Design the mount that holds a 60 mm square servo motor in a robot's arm and lets its belt be tensioned. The motor's flange face is the datum: it has a Ø50 pilot, four screw holes for M5 on Ø70 at 45°, and a pulley that starts 7 mm above it. The motor hangs through a window 62 mm wide across the belt, in a wall level with that face; M5 threads in the wall lie 16 mm to each side of the shaft along the belt and 36 mm across it, and a second motor stands 63.3 mm away along the belt. The belt pulls 112 N at peak besides its tension, the place is dry and covered, and 1,600 are needed yearly.

The motor passes through the window, so the plate must bridge it. It is a 61 mm square body with ears reaching to the wall's threads, 83.4 mm over all. Along the belt it stays at 61 mm, which leaves 2.3 mm to a neighbouring plate of the same length at mid-travel, so the two cannot both move their full 1.5 mm toward each other.

Four 5.5 mm slots allow 1.5 mm each way along the belt for tensioning. The motor is screwed from behind into four M5 threads in the plate, so no head or nut stands up toward the pulley. The thickness of 5 mm gives those threads one diameter in steel and leaves 2 mm under the pulley. The centre hole is Ø50.3 and locates the motor's pilot.

S235 is laser cut, then drilled and tapped in a jig. There is no bend and no dedicated die. Zinc plating protects it.

CAD program (FreeCAD, mm):

```python
"""Arm motor plate."""

import math
import FreeCAD as App
import Part
from FreeCAD import Vector

CLEAR = {5: 5.5}

# servo motor
FRAME = 60
PILOT = 50
CIRCLE = 70
SCREWS = 4
SCREW = 5

PLATE_60 = 5
SLOTS_60 = (16, 36)
SLOT_TRAVEL = 1.5


def polar(radius, angle, centre=(0, 0)):
    return Vector(centre[0] + radius * math.cos(math.radians(angle)), centre[1] + radius * math.sin(math.radians(angle)), 0)


def bolt_circle(count, diameter, first):
    return [polar(diameter / 2, first + 360 * k / count) for k in range(count)]


def corners(u, v):
    return [(a * u, b * v) for a, b in ((1, 1), (-1, 1), (-1, -1), (1, -1))]


def bends(circles):
    """Each circle of an outline with the angle at which the tangent from the one before touches it, and the sweep to where the tangent to the next leaves it."""
    leaves = [math.degrees(math.atan2(b[1] - a[1], b[0] - a[0]) - math.acos((a[2] - b[2]) / math.dist(a[:2], b[:2])))
              for a, b in zip(circles, circles[1:] + circles[:1])]
    sweeps = [(out - come) % 360 for come, out in zip(leaves[-1:] + leaves, leaves)]
    return [(c[:2], c[2], out - sweep, sweep) for c, out, sweep in zip(circles, leaves, sweeps)]


def outline(circles):
    """The face inside arcs and tangents drawn anticlockwise round the circles (u, v, r)."""
    arcs = [[polar(r, first + sweep * part, centre) for part in (0, 0.5, 1)] for centre, r, first, sweep in bends(circles)]
    edges = []
    for arc, after in zip(arcs, arcs[1:] + arcs[:1]):
        edges.append(Part.Arc(*arc).toShape())
        edges.append(Part.LineSegment(arc[2], after[0]).toShape())
    return Part.Face(Part.Wire(edges))


def slot(spot, screw):
    """Tension slots run along x."""
    return [(spot[0] + s * SLOT_TRAVEL, spot[1], CLEAR[screw] / 2) for s in (-1, 1)]


def plate_outline(frame, slots, ear):
    square, ears = corners(frame / 2 - 4, frame / 2 - 4), corners(slots[0] + 2, slots[1])
    return [(*square[0], 4.5), (*ears[0], ear), (*ears[1], ear), (*square[1], 4.5), (*square[2], 4.5), (*ears[2], ear), (*ears[3], ear),
            (*square[3], 4.5)]


plate = outline(plate_outline(FRAME, SLOTS_60, 5.7)).extrude(Vector(0, 0, PLATE_60))

below = Vector(0, 0, -1)
through = PLATE_60 + 2

windows = [Part.makeCylinder((PILOT + 0.3) / 2, through, below)]
for spot in corners(*SLOTS_60):
    windows.append(outline(slot(spot, 5)).translated(below).extrude(Vector(0, 0, through)))

# motor threads
threads = [Part.makeCylinder(SCREW / 2, through, spot + below) for spot in bolt_circle(SCREWS, CIRCLE, 45)]

plate = plate.cut(windows + threads)

result = plate
Part.show(result)
```
